The rest position of a nanopositioning stage is set by the gap between two pairs of shoulders, one on the frame and one on a yoke that pulls toward it with up to 325 N; this part fills that gap and adjusts it. The stage has two such yokes side by side, each with its own gap, and they drive the platform together. The gap is 0.8 mm at the height of the yoke's axis and widens downward, as the yoke's shoulders slope by 4° while the frame's stand upright. The yoke is 8.3 mm wide and 7.3 mm high at its shoulders, and its shank, 5.8 mm wide and equally high, passes through the middle of the gap. A fitter works from below, with 5 mm of room under the axis and 5.5 mm above; a change of 1 µm in both gaps moves the platform 8.7 µm, and the setting must stay put when he lets go. Each year takes 1,200.

A wedge turns a coarse push into a fine change of gap. At 4°, 0.1 mm further in opens the gap by 0.1 × tan 4° = 7 µm. With both wedges moved alike, that moves the platform 0.06 mm; one alone moves it half as far. The slope is shallow enough to hold by friction until epoxy locks it.

The shank is in the way, so the wedge is a fork that straddles it: 8.3 mm wide, with a 6.3 mm slot that clears the shank by 0.25 mm each side. Each leg bears over 1 mm of width, so the pressure is 325 / (2 × 1 × 7.3) = 22 MPa.

It is 8.7 mm high and 0.8 mm thick at the axis, from 0.5 mm at the tips to 1.1 mm at the bridge, where the fitter pushes under both legs at once. At a friction of 0.15 this takes up to 325 × (0.15 + 0.22) = 120 N, which would bend the 0.8 mm high bridge if he pushed at its middle.

The blank is laser-cut from stainless steel 304, and its slope is ground on a sine plate. Each is ground to the gap measured at its own yoke, plus 0.02 mm to press in: from the place drawn, the bridge meets the shank after 0.25 mm, which is only 17 µm of gap, and the tolerances of frame and yoke can exceed that.

CAD program (build123d, mm):

```python
"""Shim. In the stage y points up and z along the yoke; y = 0 is the yoke's axis, and z = 0 the face on the frame's shoulders."""

from math import radians, tan
from build123d import *

ROOT_R = 0.2
YOKE_HEAD_W = 8.3
THROAT_W = 6.3
SHIM_T, TAPER_ANGLE = 0.8, 4  # thickness on the yoke's axis; the slope locks itself
SHIM_BOTTOM, SHIM_TOP, SHIM_BRIDGE = -4.7, 4, 0.8
TAPER = tan(radians(TAPER_ANGLE))


def mirrored(corners):
    return [(-x, y, r) for x, y, r in reversed(corners)]


def whole(half):
    return half + mirrored(half)


SHIM_PLAN = whole([(YOKE_HEAD_W / 2, SHIM_BOTTOM, 0), (YOKE_HEAD_W / 2, SHIM_TOP, 0), (THROAT_W / 2, SHIM_TOP, 0), (THROAT_W / 2, SHIM_BOTTOM + SHIM_BRIDGE, ROOT_R)])


def prism(outlines, z0, z1):
    with BuildPart() as solid:
        for corners in outlines:
            with BuildSketch(Plane.XY.offset(z0)) as sketch:
                Polygon(*[(x, y) for x, y, _ in corners], align=None)
                for x, y, r in corners:
                    if r:
                        fillet(sketch.vertices().sort_by_distance((x, y, 0))[0], r)
            extrude(amount=z1 - z0, dir=(0, 0, 1))
    return solid.part


with BuildPart() as shim:
    add(prism([SHIM_PLAN], 0, 2 * SHIM_T))
    split(bisect_by=Plane((0, 0, SHIM_T), z_dir=(0, TAPER, 1)), keep=Keep.BOTTOM)

result = shim.part
```
